A muscle-signal electrode has to be held on the outside of a prosthetic chest socket so that its contacts reach the skin through the wall. The electrode measures 27 x 18 x 9.5 mm with 3 mm corners and a 0.8 mm chamfer round its back, and its underside must lie 4.5 mm below the socket's outer face. There it finds a flat land of 42 x 33 mm with 10 mm corners, and in the middle an opening of 30 x 21 mm with 4.3 mm corners. The electrode's lead leaves from its back and gets tugged by clothing; the inside is damp with sweat. The electrode is set in soft silicone and must come out again for replacement. We need 20 a year.

The part is a frame: it locates the electrode sideways and spreads a tug on the lead over the land. I print it in PA12, which stands sweat and needs no mould for 20 pieces.

The pocket is 27.2 x 18.2 mm and goes right through, which leaves 0.1 mm a side for the silicone. A collar with a 1.2 mm wall reaches 3.5 mm down into the opening with 0.2 mm of play a side, so the cup centres itself while its glue sets. The electrode still stands 1 mm below the collar, towards the skin. Printed PA12 can be 0.3 mm off in size, which can close the gap round the electrode, and the collar's too if the socket's opening, printed as well, comes out small. So each cup is tried dry in the opening and on its electrode, and filed where it binds.

Outside, a 1.5 mm flange covers the whole land and gives about 690 mm² to glue. From 1 mm inside its edge the sides slope in to 36 x 28 mm at a height of 4 mm, so clothing slides over them. The flange's own edge is square and 1.5 mm high; it is rounded with a file before gluing. The electrode's back stands 1 mm proud of the cup's upper rim, the one at 4 mm. Nothing in the pocket stops it at that depth: a ledge under the electrode would press on the skin, and one over its back would block its way out. So the stop is a loose gauge, a flat plate of 36 x 28 mm with a 4 mm wide strip of 1 mm sheet glued along each long side and an open slot, 6 mm wide and 14 mm long, from the middle of one end. The slot clears the lead and its gland, which is 4 mm across, stands 1 mm proud of the back and would else hold it off the plate. The strips stand on the rim, which is 4.9 mm wide there, and the gauge is taped down. The electrode is pushed up from the skin side until its back lies flat against the plate. That puts its underside 9.5 - 4 - 1 = 4.5 mm below the socket's outer face, and tape across the underside holds it there until the silicone has cured. The same gauge serves for every cup and every replacement. Because of the chamfer only 0.2 mm of its upright side shows above the rim, too little to grip. For replacement it is pushed out from the skin side, through the open pocket, and never pulled by its lead.

CAD program (build123d, mm):

```python
"""Electrode cup."""

from build123d import *

SEAT_DEPTH = 3.5
ELECTRODE = (27, 18, 9.5)
ELECTRODE_R = 3
ELECTRODE_SUNK = 4.5
CUP = (42, 33, 10)
HOLDER_FLANGE = 1.5
HOLDER_COLLAR = 1.3
size = CUP

with BuildPart() as holder:
    with BuildSketch():
        RectangleRounded(*size)
    extrude(amount=HOLDER_FLANGE)
    with BuildSketch(Plane.XY.offset(HOLDER_FLANGE)):
        RectangleRounded(size[0] - 2, size[1] - 2, size[2] - 0.5)
    with BuildSketch(Plane.XY.offset(ELECTRODE[2] - ELECTRODE_SUNK - 1)):
        RectangleRounded(size[0] - 6, size[1] - 5, size[2] - 1)
    loft()
    with BuildSketch():
        RectangleRounded(ELECTRODE[0] + 2 * HOLDER_COLLAR, ELECTRODE[1] + 2 * HOLDER_COLLAR, ELECTRODE_R + HOLDER_COLLAR)
    extrude(amount=-SEAT_DEPTH)
    with BuildSketch():
        RectangleRounded(ELECTRODE[0] + 0.2, ELECTRODE[1] + 0.2, ELECTRODE_R)
    extrude(amount=ELECTRODE[2], both=True, mode=Mode.SUBTRACT)  # open right through; a loose gauge on the rim sets the electrode's depth

result = holder.part
```
